- Lid of a controller box on a motor: it holds two cable plugs, shows eleven lamps and cools a braking resistor. IP40.
- Datum: middle of its underside, z up. The box below is 67 × 42.
- Four 2.2 mm screws at (±30.7, ±18.2).
- Two metal plug shells at (−21.5, ±11.5): M14 × 1 thread below a 15.4 mm collar that seats at z 9, with an O-ring on the collar at z 11.2. They are tightened to 3 N m and take the cables' pull.
- Earthing spring from the board at (−21.5, 0), which needs a conducting face at z 2.
- Lamps: six round, 3 mm, from (26.4, 12.4) every 5.1 toward −x; five bars, 3.2 × 1.5, from (21.8, 16.8) every 4. A clear light guide, glued under the ceiling, fills their windows to within 0.2 mm all round.
- Resistor's heat at (18, 5): board top at z −5.2, with a soft pad 12 × 6 × 2 on it. Average 3 W.
- 4,000 a year.

Heat, earthing and plug torque all ask for metal, so the lid is die-cast in A380. Plug seats, threads, lamp windows and screw holes are cut in one set-up.

The plugs need depth and the lamps do not. The top is therefore 7.5 mm high over the lamps and rises to a plateau of 13 mm round the plugs. There a 16 mm bore, 4 deep, takes each collar and its O-ring, and 7 mm of metal below the seat carries the M14 thread. A rib between the two plug bosses meets the earthing spring at z 2.

Over the resistor a block reaches down to z −3.7. That squeezes the pad from 2 to 1.5 mm, and the heat spreads into the lid. The lid has about 50 cm² of outside, which sheds some 10 W/m²K in still air, so 3 W hold it about 60 K above the room: 85 °C in a room at 25 °C. Bare metal burns the skin at a short touch from about 65 °C, so a lid without a warning would be 20 K too hot for a stray hand. The flat top beside the lamps therefore carries a hot-surface sign: a yellow polyester label, 25 mm wide and good for 120 °C, with sign W017 of ISO 7010. It sticks in a triangular seat, cast 0.3 mm deep, which sets it upright for someone on the lamps' side and keeps its edges from catching. The ceiling over the lamps is 2.5 mm thick, and 2.2 mm under the sign. Screw seats lie at z 4.8 at the low end and z 10.5 at the plugs' end, so two screw lengths are needed.

CAD program (build123d, mm):

```python
"""Lid."""

import math
from functools import cache
from build123d import *

STOCK = 0.5  # on cast faces that are machined
DRAFT = 1  # on outer faces too
LEAD_IN = 0.3
CLEAR = {2.2: 2.4, 3: 3.4, 4: 4.5, 5: 5.5}
BOX_L = 67
BOX_W = 42
BOX_R = 1.8
LID_Z = 85
LID_H, PLATEAU_H, PLATEAU_R, PLATEAU_BLEND, LID_EDGE = 7.5, 13, 10, 3, 0.5
LID_SCREW_X, LID_SCREW_Y = 30.7, 18.2
LID_SCREWS = [(a * LID_SCREW_X, b * LID_SCREW_Y, seat) for a, seat in ((1, 4.8), (-1, 10.5)) for b in (-1, 1)]
PLUG_X = -21.5
PLUG_Y = 11.5
PLUG_HOLE_D = 16
PLUG_SEAT_Z = 94
PLUG_BOSS_Z = 87
PLUG_BOSS_D = 18.5
SHELL_D = 14
MENU_LAMPS, MENU_LAMP_D = [(26.4 - 5.1 * k, 12.4) for k in range(6)], 3
BAR_PITCH, BAR_L, BAR_W = 4, 3.2, 1.5
BAR_LAMPS = [(21.8 - BAR_PITCH * k, 16.8) for k in range(5)]
BOX_WALL = 2
LID_WALL = 2.5
LID_BOSS = 3.2
BOARD_Z = 78.2
BOARD_T = 1.6
BOARD_TOP = BOARD_Z + BOARD_T
EARTH_SPRING = (PLUG_X, 0)
SPRING_W = 2.5
HEAT_BOSS, THERMAL_PAD = (18, 5), (12, 6, 2)  # on the ground plane over the braking resistor
HOT_SIGN, SIGN_SINK = [(12, -16.25), (26, 8), (-2, 8)], 0.3  # seat of the hot-surface label, 25 wide, with its foot toward the lamps
FROM_BASE = (Align.CENTER, Align.CENTER, Align.MIN)


def level(z):
    return Plane.XY.offset(z)


def turned(outline, radius=0):
    """A solid of revolution about z from (diameter, z) corners; those between its ends are rounded by radius."""
    with BuildPart() as body:
        with BuildSketch(Plane.XZ) as section:
            Polygon(*[(d / 2, z) for d, z in outline], align=None)
            if radius:
                fillet([corner for row in section.vertices().group_by(Axis.Y)[1:-1] for corner in row], radius)
        revolve(axis=Axis.Z)
    return body.part


def bored(d, mouth, floor):
    """A flat-bottomed seat with a lead-in at its mouth."""
    lead = math.copysign(LEAD_IN, floor - mouth)
    return turned([(0, mouth), (d + 2 * LEAD_IN, mouth), (d, mouth + lead), (d, floor), (0, floor)])


def drafted(sketch, z0, z1, angle, radius=0):
    """The sketch at z0, drawn to z1 with its sides leaning in, and rounded there by radius."""
    with BuildPart() as body:
        way = Vector(0, 0, z1 - z0).normalized()
        extrude(level(z0) * sketch, abs(z1 - z0), dir=way)
        draft(body.faces().filter_by(Plane.XY, reverse=True), Plane((0, 0, z0), z_dir=way), angle)
        if radius:
            fillet(body.faces().filter_by(Plane.XY).sort_by(Axis((0, 0, 0), way))[-1].edges(), radius)
    return body.part


def rounded(length, width, radius, at=(0, 0)):
    with BuildSketch() as outline:
        with Locations(at):
            RectangleRounded(length, width, radius)
    return outline.sketch


@cache
def box_room(wall=BOX_WALL, boss=2.5):
    """The room inside frame and lid, round the four corner bosses."""
    with BuildSketch() as room:
        Rectangle(BOX_L - 2 * wall, BOX_W - 2 * wall)
        with GridLocations(2 * LID_SCREW_X + 4, 2 * LID_SCREW_Y + 4, 2, 2):
            RectangleRounded(2 * boss + 4, 2 * boss + 4, boss, mode=Mode.SUBTRACT)
        offset(amount=-0.8)
        offset(amount=0.8)
    return room.sketch


def lid_top(wall=0):
    """All that lies under the lid's top, less a wall: the plateau wraps round the plugs and flows down to the display."""
    high, low, foot = PLATEAU_H - 1.2 * wall, LID_H - wall, PLATEAU_R + PLATEAU_H - LID_H - 0.5 * wall
    with BuildPart() as top:
        with BuildSketch(Plane.XZ) as side:
            front = [(BOX_L, low)] if wall else [(BOX_L / 2 + 2, low - 1), (BOX_L / 2 - 5, low)]
            Polygon((-2 * BOX_L, -1), (BOX_L, -1), *front, (-2 * BOX_L, low), align=None)
            if not wall:
                fillet(side.vertices().filter_by(lambda v: abs(v.X) < BOX_L / 2), 6)
        extrude(amount=BOX_W, both=True)
        add(drafted(rounded(BOX_L, 2 * (PLUG_Y + foot), foot, (PLUG_X + foot - BOX_L / 2, 0)), low, high, 45, PLATEAU_BLEND))
        fillet(top.faces().filter_by(Plane.XY).sort_by(Axis.Z)[1].inner_wires()[0].edges(), PLATEAU_BLEND + 1)
    return top.part


@cache
def lid_casting():
    plugs, boss = [(PLUG_X, side * PLUG_Y) for side in (-1, 1)], PLUG_BOSS_Z - LID_Z
    seat, (pad_l, pad_w, pad_t) = PLUG_SEAT_Z - LID_Z + STOCK, THERMAL_PAD
    with BuildSketch() as rooms:  # round the plugs' bosses, and the rib between them on which the earth spring presses
        add(box_room(BOX_WALL, LID_BOSS))
        with Locations(plugs):
            Circle(PLUG_BOSS_D / 2, mode=Mode.SUBTRACT)
        with Locations(EARTH_SPRING):
            Rectangle(SPRING_W + 1, 2 * PLUG_Y, mode=Mode.SUBTRACT)
    with BuildSketch() as sign:
        Polygon(*HOT_SIGN, align=None)
        fillet(sign.vertices(), 1.5)
    with BuildPart() as lid:
        add(drafted(rounded(BOX_L, BOX_W, BOX_R), 0, PLATEAU_H + 1, DRAFT))
        add(lid_top(), mode=Mode.INTERSECT)
        fillet(lid.edges().filter_by(lambda edge: edge.bounding_box().min.Z > 1 and min(BOX_L / 2 - abs(edge.center().X), BOX_W / 2 - abs(edge.center().Y)) < 1), LID_EDGE)
        add(drafted(box_room(BOX_WALL, LID_BOSS), 0, boss, 2), mode=Mode.SUBTRACT)
        for room in rooms.faces().filter_by(lambda face: face.area > 20):
            add(drafted(Face(room.outer_wire().offset_2d(-0.8).offset_2d(0.8)), 0, PLATEAU_H, 2) & lid_top(LID_WALL), mode=Mode.SUBTRACT)
        add(drafted(rounded(pad_l + 0.6, pad_w + 0.6, 1.5, HEAT_BOSS), LID_H - LID_WALL + 0.5, BOARD_TOP + 0.75 * pad_t - LID_Z, 2))  # takes the board's heat
        add(drafted(sign.sketch, LID_H + 0.1, LID_H - SIGN_SINK, 3), mode=Mode.SUBTRACT)  # the lid gets hot enough to burn
        for x, y, floor in LID_SCREWS:
            corner = rounded(10, 10, 2.7, (x + math.copysign(2.3, x), y + math.copysign(2.3, y)))
            add(drafted(corner, floor + 4, floor, 3), mode=Mode.SUBTRACT)
        with Locations(plugs):
            add(turned([(0, PLATEAU_H), (PLUG_HOLE_D - 0.8, PLATEAU_H), (PLUG_HOLE_D - 1.1, seat), (SHELL_D - 1.6, seat), (SHELL_D - 2.2, boss), (0, boss)]), mode=Mode.SUBTRACT)
    return lid.part


with BuildPart() as lid:
    add(lid_casting())
    with Locations([(PLUG_X, side * PLUG_Y) for side in (-1, 1)]):
        add(bored(PLUG_HOLE_D, PLATEAU_H, PLUG_SEAT_Z - LID_Z), mode=Mode.SUBTRACT)
        Cylinder(SHELL_D / 2, PLATEAU_H, align=FROM_BASE, mode=Mode.SUBTRACT)
    with Locations([(x, y) for x, y, _ in LID_SCREWS]):
        Hole(CLEAR[2.2] / 2)
    with BuildSketch(level(LID_H)):
        with Locations(MENU_LAMPS):
            Circle(MENU_LAMP_D / 2)
        with Locations(BAR_LAMPS):
            SlotOverall(BAR_L, BAR_W)
    extrude(amount=-LID_WALL - 0.5, mode=Mode.SUBTRACT)

result = lid.part
```
